A welding torch's cable runs through the hollow last axis of a robot wrist. This part covers the steel edges inside. Lengths run forward from the rear end of the drive wheel.

- Drive wheel: bore 49 mm, from 0 to 26 mm.
- Bearing ring: bore 55 mm, open between wheel and tool flange from 26 to 33 mm.
- Tool flange: bore 46 mm, from 33 mm on.
- Wheel, ring and flange are screwed together from both sides and turn as one; the part turns with them.
- Cable: 24 mm, drawn through with a 27 mm connector on its end. Just behind the wheel it bends by up to 137 degrees as the wrist folds.
- It carries no load but the cable's rubbing.
- 400 a year.

The cable bends right behind the wheel, so it would saw on the steel rim there. The tube therefore stands 3 mm out of the wheel, and its bore opens from 45 to 47 mm over those 3 mm. That cone slopes by only 18 degrees, so a cable that bends further bears on the edge between cone and end face. Left sharp, this edge would cut into the jacket, so it is rounded to a radius of 0.8 mm; the 0.9 mm wall there has room for it beside the 0.3 mm chamfer outside.

Acetal is smooth and spares the cable's jacket. It is turned from tube, 48.8 mm outside to slip into the 49 mm wheel. The wall is 1.9 mm, and the 45 mm bore passes the 27 mm connector easily.

No screws are needed. The gap between wheel and flange is 7 mm long and 55 mm wide, and a collar of 54.6 mm, 6.8 mm long, lies in it. Once the flange is screwed on, the collar is trapped with 0.2 mm of play, so it never keeps the steel faces apart.

The model, in build123d:

```python
"""Guard tube of the wrist's last axis, J6. z runs forward along that axis from the wrist's centre; the drive wheel's rear end is at z = 48."""

import math
from typing import NamedTuple
from build123d import *

class Arcs(list):
    """An outline wrapped counter-clockwise round circles (x, y, r); a negative r is a hollow. Other outlines are corners (x, y, r)."""


class Turned(NamedTuple):
    """A turned piece: outside and inside as (diameter, z) with z rising, and the chamfer of its edges."""
    outside: list
    inside: list = []
    edge: float = 0.5


def polar(r, angle, about=(0, 0)):
    return about[0] + r * math.cos(math.radians(angle)), about[1] + r * math.sin(math.radians(angle))


J6_BEARING = (55, 120, 15, 85, 65, 105)  # bolted crossed roller bearing: bore, outside, width, rollers, inner and outer bolt circles
RING_REAR = 48
RING_FRONT = 85
J6_SEAT_X = RING_FRONT - J6_BEARING[2]
J6_TUBE = Turned([(48.8, RING_REAR - 3), (48.8, J6_SEAT_X + 4.1), (54.6, J6_SEAT_X + 4.1), (54.6, RING_FRONT - 4.1)],
                 [(47, RING_REAR - 3), (45, RING_REAR), (45, RING_FRONT - 4.1)], 0.3)  # guards the torch cable
J6_MOUTH_R = 0.8  # radius of the rear mouth's inner edge, on which the bending cable bears


def arcs(shape, inset=0, least=0):
    """The turns of an outline that is moved inward by inset, each as (start, middle, end, signed radius)."""
    if not isinstance(shape, Arcs) and sum(a[0] * b[1] - b[0] * a[1] for a, b in zip(shape, [*shape[1:], shape[0]])) < 0:
        shape = shape[::-1]
    outward = []
    for (x0, y0, r0), (x1, y1, r1) in zip(shape, [*shape[1:], shape[0]]):
        lean = (r0 - r1) / math.hypot(x1 - x0, y1 - y0) if isinstance(shape, Arcs) else 0
        outward.append(math.degrees(math.atan2(y1 - y0, x1 - x0) - math.acos(lean if abs(lean) < 1 - 1e-9 else round(lean))))
    turns = []
    for (x, y, r), before, after in zip(shape, [outward[-1], *outward], outward):
        if isinstance(shape, Arcs):
            centre, radius, sweep = (x, y), r - inset, (after - before) % math.copysign(360, r)
        else:
            sweep = (after - before + 180) % 360 - 180
            way = math.copysign(1, sweep)
            radius = way * max(r - way * inset, least) if r else 0
            centre = polar(-(inset + radius) / math.cos(math.radians(sweep / 2)), before + sweep / 2, (x, y))
        turns.append((*(polar(radius, before + sweep * part, centre) for part in (0, 0.5, 1)), radius))
    return turns


def outline(shape, plane=Plane.XY, inset=0):
    """The sketch of an outline on a plane."""
    turns, edges = arcs(shape, inset, 0.5), []
    for (start, middle, end, radius), following in zip(turns, [*turns[1:], turns[0]]):
        if radius:
            edges.append(Edge.make_three_point_arc(start, middle, end))
        if math.dist(end, following[0]) > 1e-5:
            edges.append(Edge.make_line(end, following[0]))
    return plane.location * Face(Wire(edges))


def spun(profile, r=0):
    """The solid of a closed profile (diameter, z) turned about z, with its corners rounded."""
    with BuildPart() as part:
        revolve(outline([(d / 2, z, r if d else 0) for d, z in profile], Plane.XZ), Axis.Z)
    return part.part


def spin(profile, plane=Plane.XY, mode=Mode.ADD, r=0):
    add(plane.location * spun(profile, r), mode=mode)


def profile(piece):
    """The closed section (diameter, z) of a turned piece, with its square outer corners chamfered."""
    inside = piece.inside or [(0, piece.outside[0][1]), (0, piece.outside[-1][1])]
    corners = [Vector(d / 2, z) for d, z in [*piece.outside, *inside[::-1]]]
    points = []
    for before, corner, after in zip([corners[-1], *corners], corners, [*corners[1:], corners[0]]):
        back, on = before - corner, after - corner
        if corner.X and on.normalized().cross(back.normalized()).Z > 0.99 and min(back.length, on.length) > 2.2 * piece.edge:
            points += [corner + back.normalized() * piece.edge, corner + on.normalized() * piece.edge]
        else:
            points.append(corner)
    return [(round(2 * point.X, 3), round(point.Y, 3)) for point in points]


def turn(piece):
    spin(profile(piece))


with BuildPart() as part:
    turn(J6_TUBE)
    fillet(part.edges().group_by(Axis.Z)[0].sort_by(SortBy.RADIUS)[0], J6_MOUTH_R)

result = part.part
```
